Design the S of three loose initials that ride in a small clear box as its show load. The box is 92 × 106 mm inside, with walls 49 mm high above its floor, and it hangs on its axle like a pendulum, so weight high up would turn it over. The letter must be at least 65 mm tall, be legible across a room, and weigh no more than 22 g. It carries nothing but itself, is lifted in and out by hand, and may lean on a wall. Five are made a year.

Legibility wants a bold stroke, and the box wants almost no mass. A stroke 14 mm wide and 30 mm deep gives a letter about 79 mm tall and 57 mm wide, which shows well above the 49 mm walls. Solid, it would weigh about 78 g.

So I print it in black ABS as a closed skin of 0.9 mm. Ribs of the same thickness cross the stroke about every 12 mm. They follow its curve and carry the upper face while it is printed, as it could not bridge the whole hollow. Skin and ribs come to about 18.6 cm³, or 19 g.

The stroke is one line: a short sloping spine with three arcs at each end, the middle one the widest. The two ends are alike, so the letter reads the same from either end. Its foot is round and it will not stand alone, but the wall may hold it.

CAD program (CadQuery, mm):

```python
"""Letter S."""

import math

import cadquery as cq

LETTER_D = 30
STEM_W = 14
BAR_H = 13
S_SPINE, S_SLOPE, S_BENDS = 12, 15, [(13.5, 125), (26, 80), (13, 50)]  # from the middle along the stroke: radius, angle
LETTER_WALL, RIB_PITCH = 0.9, 12  # nearly hollow, so that the loaded box still hangs under its axle


def block(outline, inside, *strokes):
    """A letter: a closed skin, with ribs across each stroke that carry its face."""
    letter = outline.extrude(-LETTER_D)
    cavity = inside.extrude(2 * LETTER_WALL - LETTER_D).translate((0, 0, -LETTER_WALL))
    for stroke in strokes:
        cells = round(stroke.Length() / RIB_PITCH)
        places = []
        for k in range(cells + 1):
            tangent = stroke.tangentAt(k / cells)
            angle = math.degrees(math.atan2(tangent.y, tangent.x))
            places.append(cq.Location(stroke.positionAt(k / cells), cq.Vector(0, 0, 1), angle))
        ribs = cq.Workplane("XY").pushPoints(places[1:-1]).rect(LETTER_WALL, BAR_H).extrude(-LETTER_D)
        # half of each end block lies inside the letter and leaves the end wall
        ends = cq.Workplane("XY").pushPoints([places[0], places[-1]]).rect(2 * LETTER_WALL, STEM_W).extrude(-LETTER_D)
        cavity = cavity.cut(ribs).cut(ends)
    return letter.cut(cavity)


def stations():
    """Points and headings along the S: the ends and the middle of each bend."""
    heading = math.radians(-S_SLOPE)
    x, y = S_SPINE * math.cos(heading), S_SPINE * math.sin(heading)
    half = [(x, y, heading)]
    for radius, angle in S_BENDS:
        turn = math.radians(angle) / 2
        chord = 2 * radius * math.sin(turn / 2)
        for _ in range(2):
            x += chord * math.cos(heading - turn / 2)
            y += chord * math.sin(heading - turn / 2)
            heading -= turn
            half.append((x, y, heading))
    return [(-x, -y, heading) for x, y, heading in reversed(half)] + half


def side(distance):
    """The stations, moved to the left of the stroke."""
    return [(x - distance * math.sin(a), y + distance * math.cos(a)) for x, y, a in stations()]


def draw(sketch, points):
    """Three bends, the spine and three bends, from the first point on."""
    n = len(points) // 2
    for i in range(1, n, 2):
        sketch = sketch.threePointArc(points[i], points[i + 1])
    sketch = sketch.lineTo(*points[n])
    for i in range(n + 1, 2 * n, 2):
        sketch = sketch.threePointArc(points[i], points[i + 1])
    return sketch


def trace(line_width):
    """The closed outline of the S at a given stroke width."""
    right, left = side(-line_width / 2), side(line_width / 2)[::-1]
    sketch = draw(cq.Workplane("XY").moveTo(*right[0]), right).lineTo(*left[0])
    return draw(sketch, left).close()


spine = side(0)
middle = draw(cq.Workplane("XY").moveTo(*spine[0]), spine).wire().val()

result = block(trace(STEM_W), trace(STEM_W - 2 * LETTER_WALL), middle)
```
